- One of two upright side plates that carry the guide rollers of a lift truck's fork carriage.
- Datum: x from the rear face of the carriage's front plate, toward the mast; z from the top of the forks.
- The front plate stands up to z = 430 and takes all the forces.
- Two roller stubs, with 24.9 mm shanks, sit at x = 116, z = 45 and z = 415.
- With the load out on the forks, the stubs are pushed with 12.5 kN each along x, in opposite directions. The push acts at the middle of each roller, 23 mm outside this plate's outer face.
- When the carriage is down, a cross bar of the mast passes through this plate's plane. It fills x = 53 to 61, z = 7 to 37, and arrives from below.
- Fixed mast bars stand at x = 175. On one side of the truck two mast switches, 12 mm thick, cross this plate's plane in front of them, at x = 158 to 170.
- When the carriage is down, the truck's leg lies under this plate at z = -10, and from x = 65 on the mast's foot at z = 2. At full lift the mast's head plate stands over it at z = 457.
- Needed: 600 a year.

The cross bar sets the problem: it lies right between the lower roller and the front plate, where 12.5 kN has to pass. I cut one round arch for it, 50 wide with a 25 mm radius at its crown. The bar's corner clears it by 5 mm, and 17.4 mm of plate remain between the arch and the stub's hole. Small corner radii there would gather stress at the roller's own height. Even so I estimate 252 MPa at the arch, so the plate is 15 mm S355, and this spot is to be tested.

The stubs' holes are 25.2 mm, for welding the shanks in. Round them the plate reaches x = 152, 23 mm short of the fixed bars and 6 mm short of the switches. Between the rollers it narrows to 83 mm.

The front edge is straight from z = -8 to 430, a long weld to the front plate. Laser cutting gives the whole outline and both holes in one pass.

The part in OpenSCAD (millimetres):

```openscad
// Roller plate. Here x = 0 lies 63 mm behind the front plate's rear face, toward the mast; z counts from the top of the forks.

$fn = 96;

INNER_X = 53;
CARRIAGE_ROLLERS = [45, 415];
PLATE_X = -63;
PLATE_H = 430;
// the arch in each roller plate that takes the inner mast's lower tie
RELIEF_X = -22;
RELIEF_TOP = 47;
RELIEF_R = 25;
PLATE_T = 15;
ROLLER_BORE = 25.2;

low = CARRIAGE_ROLLERS[0];
high = CARRIAGE_ROLLERS[1];
back = RELIEF_X + 2 * RELIEF_R;
arch = [
    [RELIEF_X, -8],
    [RELIEF_X, RELIEF_TOP, RELIEF_R],
    [back, RELIEF_TOP, RELIEF_R],
    [back, low - 34, 10]
];

function xy(c) = [c[0], c[1]];
function unit(v) = v / norm(v);

// The points of an arc of radius r that rounds corner p; a and b point along its two sides.
function arc(p, a, b, r) =
    let (
        half = acos(a * b) / 2,
        centre = p + unit(a + b) * r / sin(half),
        first = p + a * r / tan(half) - centre,
        start = atan2(first[1], first[0]),
        turn = (a[1] * b[0] - a[0] * b[1] > 0 ? 1 : -1) * (180 - 2 * half),
        steps = ceil($fn * abs(turn) / 360)
    )
    [for (i = [0 : steps]) centre + r * [cos(start + turn * i / steps), sin(start + turn * i / steps)]];

// A polygon; a corner's third number is its radius.
module outline(corners) {
    n = len(corners);
    polygon([
        for (i = [0 : n - 1])
            let (
                c = corners[i],
                p = xy(c),
                a = unit(xy(corners[(i + n - 1) % n]) - p),
                b = unit(xy(corners[(i + 1) % n]) - p)
            )
            each len(c) > 2 ? arc(p, a, b, c[2]) : [p]
    ]);
}

rotate([90, 0, 0])
    linear_extrude(height = PLATE_T, center = true)
        difference() {
            outline(concat(
                [[PLATE_X, -8]],
                arch,
                [
                    [INNER_X + 36, low - 34, 24],
                    [INNER_X + 36, low + 40, 24],
                    [20, 180, 40],
                    [20, 320, 40],
                    [INNER_X + 36, high - 40, 24],
                    [INNER_X + 36, high + 38, 24],
                    [PLATE_X, PLATE_H]
                ]
            ));
            for (z = CARRIAGE_ROLLERS)
                translate([INNER_X, z])
                    circle(d = ROLLER_BORE);
        }
```
